A fixed 30 mm axle (ground to 29.96) runs through two side plates and carries a swinging arm outside each. We need the piece between plate and arm. It sets the arm's place along the axle and keeps the axle from sliding in the plates. From the seat, a 46 mm spot face sunk 1.5 mm into the plate, it is 12.5 mm to the flange of the arm's bush. That flange is 42 mm across, lined with PTFE, and needs 0.3 mm of play. The arm swings 44 degrees at each lift and pushes sideways only lightly. It must be possible to fit the piece from the axle's end and secure it with a hand tool from the side. Four per machine, 6,000 a year.

A plain ring with a set screw does both jobs. Its length, 12.2 mm, is the space less the play. The outside is 42 mm, so the whole of the bush's flange can bear on it, and it still drops into the 46 mm spot face.

That leaves a 6 mm wall over the 30 mm bore, enough for an M6 thread. The thread is tapped radially at half length, and its screw bites on the axle. One edge of the bore has a 0.5 mm lead-in to start it on the axle's end.

The load is light, so the steel is chosen for the lathe: free-cutting 11SMnPb30, turned from tube so that little of the bore becomes chips. It is blackened against rust, which adds no thickness that would spoil the length.

The part in build123d (millimetres):

```python
"""Axle collar."""

from functools import cache
from build123d import *

UP = (0, 0, 1)
LEAD_IN = 0.5
CHEEK_X = 134
CHEEK_T = 12
ROCKER_X = 184
ROCKER_T = 20
AXLE_D = 30
COLLAR_D = 42
ROCKER_HUB_L = 45
COLLAR_SPOT = (46, 1.5)
BUSH_FLANGE = {20: (30, 1.5), 30: (42, 2)}
PLAY = 0.3


def on(point, way=UP, across=None):
    """A place whose z points along way."""
    return Location(Plane(point, x_dir=across, z_dir=way))


def outline(points, radius=0, plane=Plane.XY):
    """A polygon with round corners."""
    with BuildSketch(plane) as sketch:
        with BuildLine():
            FilletPolyline(*points, radius=radius, close=True) if radius else Polyline(*points, close=True)
        make_face()
    return sketch.sketch


@cache
def hole(d, depth, sink=0, counterbore=None, blind=False):
    """A hole down from z = 0, with a countersink's diameter or a counterbore's (diameter, depth); a blind one ends in the drill's point."""
    r = d / 2
    mouth = [(sink / 2, 0), (r, r - sink / 2)] if sink else [(r, 0)]
    if counterbore:
        mouth = [(counterbore[0] / 2, 0), (counterbore[0] / 2, -counterbore[1]), (r, -counterbore[1])]
    return Solid.revolve(outline([(0, 0), *mouth, (r, -depth), (0, -depth - 0.6 * r * blind)], plane=Plane.XZ).face(), 360, Axis.Z)


def drill(places, d, depth, **mouth):
    add([hole(d, depth, **mouth).moved(place) for place in places], mode=Mode.SUBTRACT)


def fitted_bore(places, d, depth, **more):
    """A bore that takes a pin, bush or pilot, with its lead-in."""
    drill(places, d, depth, sink=d + 2 * LEAD_IN, **more)


def at_height(points, z, way=UP):
    return [on((*p, z), way) for p in points]


ROCKER_HUB_X, COLLAR_X = ROCKER_X + ROCKER_T - ROCKER_HUB_L, CHEEK_X + CHEEK_T - COLLAR_SPOT[1]
COLLAR_L = ROCKER_HUB_X - BUSH_FLANGE[AXLE_D][1] - PLAY - COLLAR_X

with BuildPart() as part:
    Cylinder(COLLAR_D / 2, COLLAR_L, align=(Align.CENTER, Align.CENTER, Align.MIN))
    fitted_bore(at_height([(0, 0)], COLLAR_L), AXLE_D, COLLAR_L)
    drill([on((COLLAR_D / 2, 0, COLLAR_L / 2), (1, 0, 0))], 6, COLLAR_D / 2)

result = part.part
```
